This plate closes the centre of a drone's frame: four arm roots, 6 mm thick, are clamped between it and a 3 mm plate below. Measure from its centre, x forward, y left.

Eight M3 screws come up from below, at (±23, ±27.5) and on a 20 mm square. They must tighten from below with no spanner on top. The four on the square run on upward and carry the circuit boards, the lowest of which lies 3.4 mm above the plate on soft feet 1.9 mm high. Four more M3 screws pass at (±27.2, ±13.6) into posts that stand on the plate. A 30.5 mm square of M3 holes stays free.

Behind, at the plate's own level, a video board begins at x −32.5. The motors, at (±78.5, ±94), each lift 16.6 N. The shop routs sheet but has no carbon. Yearly need: 5,000.

Tightening from below means that the threads must sit in the plate. I give the eight places 4.2 mm holes for knurled press nuts. Their heads lie on top, so the screws pull them tighter into their seats. A head 1.5 mm high also fills the space between the plate and the boards' 1.9 mm feet.

The plate is routed from 3 mm phenolic laminate. Two motors lifting at x 78.5 bend the centre with 2.6 N m. Against the lower plate, 9 mm away centre to centre, that puts 290 N along this one, or 2.8 MPa over its 34.8 mm waist.

Its lobes cover the arm roots beyond the outer screws, so a lifting arm presses up on the sheet right out to its edge. The nuts still hold the sheet down by their heads, and that pull seats them. The plate ends at x −31.7, which leaves 0.8 mm to the video board. The posts' screws and the free square get plain 3.2 mm holes.

The part in CadQuery (millimetres):

```python
"""Middle plate."""

import math
import cadquery as cq

MOTOR_X, MOTOR_Y = 78.5, 94
ARM_ANGLE = math.degrees(math.atan2(MOTOR_Y, MOTOR_X))
CORNERS = [(1, 1), (-1, 1), (-1, -1), (1, -1)]  # front left, rear left, rear right, front right
MIDDLE_T = 3
MID_POST = (27.2, 13.6)
ARM_SCREW = (23, 27.5)
STACK_PITCH, SPARE_PITCH = 20, 30.5  # standard stack squares, M3
M3_CLEAR = 3.2
PRESS_NUT_HOLE = 4.2
CORNER_R = 1.6
ROOT_END, ROOT_HALF, WAIST = 40.5, 7, (5.5, 17.4)
ARMPIT = (29.2, 21.6)
POST_EAR = [(31.7, 16.5), (31.7, 12.6), (28.4, 8.7)]  # cut off parallel to the arm
MIDDLE_NOTCH = [(22, 8), (19.5, 4.5)]


def mirrored(half):
    """A whole outline from its left half."""
    return [*half, *[(x, -y) for x, y in reversed(half) if y]]


def flipped(points, sx=1, sy=-1):
    return [(sx * x, sy * y) for x, y in points]


def turned(point, degrees):
    a = math.radians(degrees)
    return (point[0] * math.cos(a) - point[1] * math.sin(a), point[0] * math.sin(a) + point[1] * math.cos(a))


def on_arm(along, across):
    """A place on the front left arm, in plan."""
    return turned((along, across), ARM_ANGLE)


def outline(points, radius):
    """A closed wire of straight edges whose corners are rounded as far as the edges allow."""
    corners = [cq.Vector(p) for p in points]
    arcs = []
    for before, corner, after in zip(corners[-1:] + corners, corners, corners[1:] + corners[:1]):
        a, b = (before - corner).normalized(), (after - corner).normalized()
        half = a.getAngle(b) / 2
        reach = min(radius / math.tan(half), 0.48 * (before - corner).Length, 0.48 * (after - corner).Length)
        crown = corner + (a + b).normalized() * (reach * (1 - math.sin(half)) / math.cos(half))
        arcs.append((corner + a * reach, crown, corner + b * reach))
    start, crown, end = arcs[0]
    wire = cq.Workplane("XY").moveTo(start.x, start.y).threePointArc(crown.toTuple()[:2], end.toTuple()[:2])
    for start, crown, end in arcs[1:]:
        wire = wire.lineTo(start.x, start.y).threePointArc(crown.toTuple()[:2], end.toTuple()[:2])
    return wire.close()


def square(pitch):
    return [(i * pitch / 2, j * pitch / 2) for i, j in CORNERS]


def four(point):
    return [(i * point[0], j * point[1]) for i, j in CORNERS]


ROOT_LOBE = [WAIST, on_arm(ROOT_END, ROOT_HALF), on_arm(ROOT_END, -ROOT_HALF), ARMPIT]

front = ROOT_LOBE + POST_EAR + MIDDLE_NOTCH
plate = (
    outline(mirrored(flipped(front[::-1], -1, 1) + front), CORNER_R)
    .extrude(MIDDLE_T)
    .faces(">Z")
    .workplane(origin=(0, 0, 0))
    .pushPoints(four(MID_POST) + square(SPARE_PITCH))
    .hole(M3_CLEAR)
    .pushPoints(four(ARM_SCREW) + square(STACK_PITCH))
    .hole(PRESS_NUT_HOLE)
)

result = plate
```
